A fixed walking surface for the right edge of a cargo vehicle's deck, beside lift-out hatches.

- Datum: centre plane for width; the joint with the front deck sheet for length.
- Hatches end 552 mm out. The frame ends 710 mm out and 2,293.5 mm back.
- It lies on two lengthwise tubes, 522 to 562 mm and 670 to 710 mm out, and is bedded on them in polyurethane adhesive, without screws.
- Threaded steel bosses, 16 mm across, stand 3 mm above the tubes, 690 mm out, at 156.5, 236.5, 633.5, 713.5, 1,393.5, 1,421.5, 1,815.5, 1,843.5, 2,125.5 and 2,205.5 mm.
- Feet 50 mm wide are clamped onto the bosses. Three are 110 mm long, centred at 196.5, 673.5 and 2,165.5 mm; one is 480 mm long, centred at 1,618.5 mm.
- Load: 1 kN under a 100 mm boot, wet or muddy.
- 150 a year; low weight matters.

Low weight and wet use point to aluminium; 5052-H32 stands weather and can be embossed. The sheet is 3 mm thick, so its top is flush with the bosses. It is 155.5 x 2,293.5 mm and starts 554 mm out, which leaves a 2 mm seam to the hatches.

The clear span between the tubes is 108 mm. A boot bends a strip about 208 mm wide: 1,000 x 108 / 4 / (208 x 3² / 6) = 87 MPa, under half the yield strength.

For grip the sheet has pairs of raised bars, 50 x 4 mm and 1.5 mm high, set at 45 degrees in alternating directions. A turret punch makes outline, holes and bars with small tools, so no large die is needed. The bars stay at least 3 mm clear of the feet, which need flat metal, and 4 mm from the edges. The ten holes are 21 mm, so the sheet drops over the bosses with 2.5 mm all round.

The part in CadQuery (millimetres):

```python
"""Right deck.

x = 0 is the centre plane, and the right side is -x. The joint with the front deck sheet is at y = -1073.5, and +y points to the rear. The underside is at z = 0.
"""

from math import cos, radians, sin
import cadquery as cq

FRONT_AXLE = -790
ARM, ARM_ANGLE = 283.5, 56  # the vehicle's wheel arms: length, and angle below level; they set where the deck's joints lie
PIVOT_AHEAD = ARM * cos(radians(ARM_ANGLE))
SIDES = (-1, 1)
TAIL_Y = 1220
DECK_T = 3
DECK_HALF = 710
BEAM = 40
BEAM_X, STRINGER_X = DECK_HALF - BEAM / 2, 542
SEAM_AHEAD = 125
HATCH_EDGE = 10
HATCH_HALF = STRINGER_X + HATCH_EDGE
BOSS_D = 16
RIB, RIB_H, RIB_GRID, RIB_PAIR = (50, 4), 1.5, 45, 24
FOOT, FOOT_BOLTS = (110, 50), 80
RAIL_REAR_Y = -400
RAIL_POST_Y = -877
BACK_RAIL_Y = 1092
HOOP_Y = 390
BACK_FOOT_Y = 700
ARCH_BOLTS = (HOOP_Y - 70, HOOP_Y - 42, BACK_FOOT_Y + 42, BACK_FOOT_Y + 70)


def polar(r, angle, centre=(0, 0)):
    return centre[0] + r * cos(radians(angle)), centre[1] + r * sin(radians(angle))


SIDE_FEET = (RAIL_POST_Y, RAIL_REAR_Y, BACK_RAIL_Y)
SIDE_BOLTS = [y + s * FOOT_BOLTS / 2 for y in SIDE_FEET for s in SIDES] + list(ARCH_BOLTS)
FOOT_HOLES = [(-BEAM_X, y) for y in SIDE_BOLTS]
ARCH_FOOT_Y, ARCH_FOOT_L = (ARCH_BOLTS[0] + ARCH_BOLTS[-1]) / 2, ARCH_BOLTS[-1] - ARCH_BOLTS[0] + FOOT[0] - FOOT_BOLTS
FOOT_PADS = [(-BEAM_X, y, FOOT[1], FOOT[0]) for y in SIDE_FEET] + [(-BEAM_X, ARCH_FOOT_Y, FOOT[1], ARCH_FOOT_L)]
PANEL_HALF, SEAM_GAP = DECK_HALF - 0.5, 1
right, left = -PANEL_HALF, -HATCH_HALF - 2 * SEAM_GAP
front, rear = FRONT_AXLE - PIVOT_AHEAD - SEAM_AHEAD, TAIL_Y


def panel_ribs():
    """(x, y, angle) of each bar of the tread; edges and feet keep flat metal."""
    ribs, margin = [], 8
    inside = lambda p: right + margin < p[0] < left - margin and front + margin < p[1] < rear - margin
    free = lambda p: all(abs(p[0] - x) > w / 2 + 7 or abs(p[1] - y) > h / 2 + 7 for x, y, w, h in FOOT_PADS)
    for j in range(int(front // RIB_GRID), int(rear // RIB_GRID) + 2):
        for i in range(-16 + j % 2, -11, 2):
            angle = 45 if j % 2 else -45
            for s in SIDES:
                middle = polar(s * RIB_PAIR / 2, angle + 90, (i * RIB_GRID, j * RIB_GRID))
                if all(inside(p) and free(p) for p in (polar(k * RIB[0] / 4, angle, middle) for k in range(-2, 3))):
                    ribs.append((*middle, angle))
    return ribs


def rib(length, width):
    foot_l, foot_w = length + 2 * RIB_H, width + 2 * RIB_H
    return (
        cq.Workplane("XY")
        .wedge(foot_l, RIB_H, foot_w, RIB_H, RIB_H, foot_l - RIB_H, foot_w - RIB_H, centered=(True, False, True))
        .rotate((0, 0, 0), (1, 0, 0), 90)
    )


deck = (
    cq.Workplane("XY")
    .moveTo((right + left) / 2, (front + rear) / 2)
    .rect(left - right, rear - front)
    .pushPoints(FOOT_HOLES)
    .circle((BOSS_D + 5) / 2)
    .extrude(DECK_T)
)

bar = rib(*RIB).val()
tread = cq.Workplane("XY").newObject(
    [bar.moved(cq.Location((x, y, 0), (0, 0, 1), angle)) for x, y, angle in panel_ribs()]
)

result = deck.union(tread.translate((0, 0, DECK_T))).cut(tread)
```
